- Purpose: rear half of the housing of a drone's tilting camera, which holds the servo that turns it.
- Datum: the tilt axis; x to the craft's left, y aft, z up, in mm.
- Front half: 22.4 wide and 16.6 high with 3 mm corners, meeting this one on the plane y = 0. It has pilot holes for 1.4 × 5 screws at (−6.5, 5.6) and (6.5, −5.6) in x, z.
- Trunnions: fixed, 5.2 thick, from both sides on the axis.
- Servo: x −6.3 to 9.7, reaching back to y 9.4, z ±3.1. It reacts with up to 20 mN·m against the housing.
- Surroundings: a fixed wall stands 12.1 behind the axis. The housing turns from level to 90° nose down and may not touch it.
- Number: 100,000 a year.

The servo reaches 9.4 mm behind the axis and the wall stands at 12.1, so the tail can be only 11 mm deep. A square tail would hit the wall as it turns. I slope it above and below, to 4.1 mm half height at the end. The corner then sweeps √(11² + 4.1²) = 11.7 mm and passes the wall by 0.4 mm.

The shell is moulded ABS with 1.1 mm walls, open toward the front half. It parts on the tilt axis, so the trunnion bores are half rounds and need no slide.

Ribs are cut to the servo's outline. They hold it at the back, about 8 mm from the axis, where 20 mN·m makes only 2.5 N. The two screws go in from behind, down 3.2 mm wells, and clamp 1 mm of plastic. That leaves 4 mm of a 5 mm screw to bite in the front half.

CAD program (CadQuery, mm):

```python
"""Camera back."""

import math
import cadquery as cq

WALL = 1.1
BOSS_DRAFT = 0.7
PLAY = 0.2  # on the diameter of a moulded journal
SMALL_CLEAR = 1.6
SMALL_RECESS = 3.0
CAMERA_HALF = 11.2
CAMERA_HIGH = 8.3
CAMERA_TAIL = 11
CAMERA_TAIL_HIGH = 4.5
TRUNNION_D = 5.2
CAMERA_SCREWS = [(-6.5, 5.6), (6.5, -5.6)]
SERVO = (16, 12.5, 6.2)  # along its shaft, long, thick


def block(x, y, z):
    """A box between the given limits."""
    (x0, x1), (y0, y1), (z0, z1) = x, y, z
    return cq.Workplane("XY").box(x1 - x0, y1 - y0, z1 - z0, centered=False).translate((x0, y0, z0))


def post(start, end, d, draft=BOSS_DRAFT):
    """A round boss or core pin that narrows from start to end."""
    way = cq.Vector(*end) - cq.Vector(*start)
    tip = d / 2 - way.Length * math.tan(math.radians(draft))
    return cq.Workplane(obj=cq.Solid.makeCone(d / 2, tip, way.Length, cq.Vector(*start), way))


def camera_outline(depth=0.0):
    """The housing's section at the tilt axis."""
    return (
        cq.Sketch()
        .rect(2 * (CAMERA_HIGH - depth), 2 * (CAMERA_HALF - depth))
        .vertices()
        .fillet(3 - depth)
    )


def servo_room():
    wide, long, thick = SERVO
    right = CAMERA_HALF - WALL - 0.4
    return (right - wide, right), (-thick / 2, long - thick / 2), (-thick / 2, thick / 2)


def camera_tail(depth=0.0):
    """Side view of the housing's rear half, or what lies that far inside it."""
    half = [(-3, CAMERA_HIGH + 1), (4, CAMERA_HIGH + 1), (CAMERA_TAIL, CAMERA_TAIL_HIGH - 0.4)]
    profile = cq.Workplane("YZ").polyline([*((y, -z) for y, z in half), *reversed(half)]).close()
    if depth:
        profile = profile.offset2D(-depth, "intersection")
    return profile.extrude(40, both=True)


def camera_body(depth=0.0):
    """The drafted rear half as a solid, or what lies that far inside it."""
    return (
        cq.Workplane("ZX")
        .placeSketch(camera_outline(depth))
        .extrude(CAMERA_TAIL, taper=1.5)
        .intersect(camera_tail(depth))
    )


def make_camera_back():
    (x0, x1), (_, y1), (z0, z1) = servo_room()
    skin = camera_body()
    back = skin.cut(camera_body(WALL))

    # screw cups and the ribs that hold the servo
    for x, z in CAMERA_SCREWS:
        back = back.union(post((x, 10, z), (x, 0, z), 5.6).intersect(skin))
    for x in (-2, 2):
        rib = block((x - 0.5, x + 0.5), (y1 - 2.8, 12), (-7.6, 7.6))
        back = back.union(rib.intersect(camera_tail(WALL / 2)))
    back = back.union(block((x0 - 1.1, x0), (y1 - 2.5, CAMERA_TAIL - 0.5), (0.2, 3.4)))

    trunnion_bores = cq.Workplane("YZ").circle((TRUNNION_D + PLAY) / 2).extrude(15, both=True)
    back = back.cut(block((x0 - 0.1, x1 + 0.1), (-1, y1), (z0 - 0.05, z1 + 0.05))).cut(trunnion_bores)

    for x, z in CAMERA_SCREWS:
        back = back.cut(post((x, 12, z), (x, 1, z), SMALL_RECESS + 0.2))
    return back.cut(cq.Workplane("XZ").pushPoints(CAMERA_SCREWS).circle(SMALL_CLEAR / 2).extrude(-2))


result = make_camera_back()
```
